Rain must not run into the outer end of a drone's arm tube, where the wires come out to the motor's controller. The tube's bore is 23 mm.

Measured from the tube's axis, two power wires of 3.4 mm leave 6.8 mm to either side and 3 mm below. One signal lead of 2 mm leaves 6.2 mm to one side and 3.5 mm above. An M3 bolt crosses the tube upright through its axis, 20 mm in from the end. It is pushed through after the wires are in place, and it must neither touch nor nick them.

There is no load beyond vibration. Nothing may stand out past the tube's end. Six go into each aircraft, 240 a year.

Two jobs meet here: closing the tube and steering a bolt past wires that nobody can see. One PA12 piece, printed in powder, does both.

The closure is a disc 3 mm thick and 22.8 mm across, which leaves 0.1 mm all round for adhesive. Three 4 mm holes pass the wires and are filled with silicone once these are in.

From the disc a spine, 1.6 mm thick and 6 mm high, runs 20 mm inward to a small upright tube that spans the bore. Its 3.6 mm hole takes the M3 bolt with some play, and its 1 mm wall keeps the thread off the insulation. Between that wall and each power wire there is 6.8 − 1.7 − 2.8 = 2.3 mm.

The guide is fixed to the disc, so turning the disc until the bolt's holes line up also sets the wire holes, but for one mistake: the bolt passes just as well with the bush half a turn round, and the power wires' holes then lie 3 mm above the axis. Before the adhesive sets, see that this pair lies toward the tube's underside, which is the side with the 8 mm hole for lamp and sensor leads.

The part in FreeCAD (millimetres):

```python
"""End bush. Shuts the tube's outer end against rain; the wires are sealed in its holes with silicone."""

import FreeCAD as App
import Part
from FreeCAD import Vector

ARM_D = 25
ARM_WALL = 1
ARM_END = 461
MOTOR_STATION = 505
BOLT_HOLE = 3.2
FEED_AT, SIGNAL_AT, FEED_D = (6.8, -3), (6.2, 3.5), 3.4  # where the wires lie in the tube, either side of its pins
POD_BOLT_X = -64
POD_BOLT_STATION = MOTOR_STATION + POD_BOLT_X
BUSH_R, ALONG_X = ARM_D / 2 - ARM_WALL - 0.1, Vector(1, 0, 0)


def pin_guides(*guides):
    """Tubes on a spine that runs from x = 0, one at each (place, hole): they lead the pins through the arm, and keep them from its wires."""
    reach = guides[-1][0].x
    divider = Part.makeBox(abs(reach), 1.6, 6, Vector(min(reach, 0), -0.8, -3))
    for place, d in guides:
        base = place - Vector(0, 0, (ARM_D + 2) / 2)
        divider = divider.fuse(Part.makeCylinder(d / 2 + 1.2, ARM_D + 2, base))
        divider = divider.cut(Part.makeCylinder(d / 2 + 0.2, ARM_D + 2, base))
    bore = Part.makeCylinder(BUSH_R, 4 * abs(reach), Vector(-2 * abs(reach), 0, 0), ALONG_X)
    bore = bore.rotated(Vector(0, 0, 0), ALONG_X, 90)  # keeps the seam clear of the tube ends
    return divider.common(bore).removeSplitter()


bush = Part.makeCylinder(BUSH_R, 3, Vector(-3, 0, 0), ALONG_X)
for y, z in (FEED_AT, (-FEED_AT[0], FEED_AT[1]), SIGNAL_AT):
    bush = bush.cut(Part.makeCylinder(FEED_D / 2 + 0.3, 5, Vector(-4, y, z), ALONG_X))
bush = bush.fuse(pin_guides((Vector(POD_BOLT_STATION - ARM_END, 0, 0), BOLT_HOLE)))

result = bush.removeSplitter()
Part.show(result)
```
